Background: on a tracked robot base, this part holds one drive motor and five wheel axles, and hangs from the deck. Datum: the motor's axis for height (h, positive toward the ground), the middle of the vehicle for y, and the face against the motor.

- Motor: boss 7 mm across, 2.5 high, at y 160, h 0; two M3 threads 17 mm apart along y.
- Road wheel axles, M4: y 26.5, 83.5, 140.5 and 197.5, h 46.5. The first needs some adjustment along y.
- Idler axle, M4: y 247.5, h 15, adjustable by at least 2.5 mm along y to tension the track.
- Deck: its face is at h -24.5; M3 screws at y 67 and 96, 12.5 mm inboard of the datum face.
- Worst load: 135 N on the idler, 29.5 mm outboard of the datum face.
- Stay above h 58 for ground clearance, and within y 0 to 275.
- 2,000 a year, and as many of the opposite hand.

Every axle hangs out from one face, so the part is a flat web with a fold to reach the deck. I use 3 mm 5052 aluminium, laser-cut and folded on a brake. The opposite hand comes from the same blank, folded the other way.

The web tapers to a point round the idler and reaches h 56. Its edge carries two 20 mm flanges with a relief between them. The one from y 58 to 108 takes the deck screws; the other has two spare holes.

The motor's boss sits in a 7.2 mm hole, which locates it. Three axles have plain 4.2 mm holes. The first has a slot 8 mm long, and the idler one of 7 mm, which gives 2.8 mm of travel.

The idler's load bends the nose by 135 N x 28 mm = 3.8 N m. I estimate 0.8 of yield beside the slot, to be tested. Slanted slots and a grid of small holes fill the rest of the web.

The part in CadQuery (millimetres):

```python
"""Side plate A, drawn upside down: z, here called rise, is h and grows toward the ground. The web stands on x = 0 to PLATE, and the flanges turn toward -x."""

import math

import cadquery as cq

PLATE = 3
M3_HOLE, M4_HOLE = 3.2, 4.2
HALF_GAP = 94
SPROCKET_Y = 160
IDLER_Y, IDLER_RISE = 247.5, 15
ROAD_FIRST, ROAD_STEP, ROAD_RISE = 26.5, 57, 46.5
ROAD_Y = [ROAD_FIRST + k * ROAD_STEP for k in range(4)]
DECK_RISE = -24.5  # the face on which the flanges lie
TOP_RISE, TAIL_FOOT_Y, NOSE_FOOT_Y = 56, 58, 199
PLATE_CORNERS = [(TAIL_FOOT_Y, 21, 11), (14, 36.5, 10), (14, TOP_RISE, 9), (208, TOP_RISE, 10), (265, 11, 6.5), (NOSE_FOOT_Y, -3.5, 8)]
BEND_R, FLANGE_W, RELIEF, RELIEF_R = 4, 20, 2, 1.9
BEND_RISE = DECK_RISE + BEND_R + PLATE
FLANGES = [(TAIL_FOOT_Y, 108), (149, NOSE_FOOT_Y)]
FIXING_X, FIXING_Y, SPARE_FIXING_Y = 81.5, (67, 96), (160, 189)
VENT_Y, VENT_STEP, VENT_RISE, VENT_L, VENT_W, VENT_LEAN = (105, 160, 211), 8, 26, 14, 2.8, 15
GRID_Y, GRID_RISE, GRID_STEP, GRID_D = 112.5, -6.5, (8, 7), 3
AXLE_SLOT_L, BOSS_HOLE = 8, 7.2
TENSION_SLOT_L = 7  # under the idler's screw head; this slot and the one at the track's other idler take up 10 mm of track, more than a link
MOTOR_SCREW_R = 8.5


def make_web():
    """The upright part of a side plate, in (y, rise)."""
    corners = [corner[:2] for corner in reversed(PLATE_CORNERS)]
    web = (
        cq.Workplane("YZ")
        .polyline([(NOSE_FOOT_Y, BEND_RISE), *corners, (TAIL_FOOT_Y, BEND_RISE)])
        .close()
        .extrude(PLATE)
    )
    for y, rise, radius in PLATE_CORNERS:
        web = web.edges(cq.selectors.NearestToPointSelector((PLATE / 2, y, rise))).fillet(radius)
    relief = (  # relief between the flanges
        cq.Workplane("YZ", origin=(0, (FLANGES[0][1] + FLANGES[1][0]) / 2, BEND_RISE))
        .rect(FLANGES[1][0] - FLANGES[0][1], 2 * RELIEF)
        .extrude(PLATE)
        .edges("|X")
        .fillet(RELIEF_R)
    )
    holes = (
        cq.Workplane("YZ")
        .pushPoints([(y, ROAD_RISE) for y in ROAD_Y[1:]])
        .circle(M4_HOLE / 2)
        .moveTo(IDLER_Y, IDLER_RISE)
        .slot2D(TENSION_SLOT_L, M4_HOLE)
        .moveTo(ROAD_Y[0], ROAD_RISE)
        .slot2D(AXLE_SLOT_L, M4_HOLE)
        .moveTo(SPROCKET_Y, 0)
        .circle(BOSS_HOLE / 2)
        .pushPoints([(SPROCKET_Y - MOTOR_SCREW_R, 0), (SPROCKET_Y + MOTOR_SCREW_R, 0)])
        .circle(M3_HOLE / 2)
        .pushPoints([(y + k * VENT_STEP, VENT_RISE) for y in VENT_Y for k in (-1, 0, 1)])
        .slot2D(VENT_L, VENT_W, 90 + VENT_LEAN)
        .extrude(PLATE)
    )
    grid = (
        cq.Workplane("YZ", origin=(0, GRID_Y, GRID_RISE))
        .rarray(*GRID_STEP, 6, 2)
        .circle(GRID_D / 2)
        .extrude(PLATE)
    )
    return web.cut(relief).cut(holes).cut(grid)


plate = make_web()
outer = (BEND_R + PLATE) * math.sqrt(0.5)
inner = BEND_R * math.sqrt(0.5)
for start, end in FLANGES:
    flange = (
        cq.Workplane("XZ", origin=(0, start, 0))
        .moveTo(0, BEND_RISE)
        .lineTo(PLATE, BEND_RISE)
        .threePointArc((-BEND_R + outer, BEND_RISE - outer), (-BEND_R, DECK_RISE))
        .lineTo(PLATE - FLANGE_W, DECK_RISE)
        .lineTo(PLATE - FLANGE_W, DECK_RISE + PLATE)
        .lineTo(-BEND_R, DECK_RISE + PLATE)
        .threePointArc((-BEND_R + inner, BEND_RISE - inner), (0, BEND_RISE))
        .close()
        .extrude(start - end)
    )
    plate = plate.union(flange)
fixings = (
    cq.Workplane("XY", origin=(0, 0, DECK_RISE))
    .pushPoints([(FIXING_X - HALF_GAP, y) for y in FIXING_Y + SPARE_FIXING_Y])
    .circle(M3_HOLE / 2)
    .extrude(PLATE)
)

result = plate.cut(fixings)
```
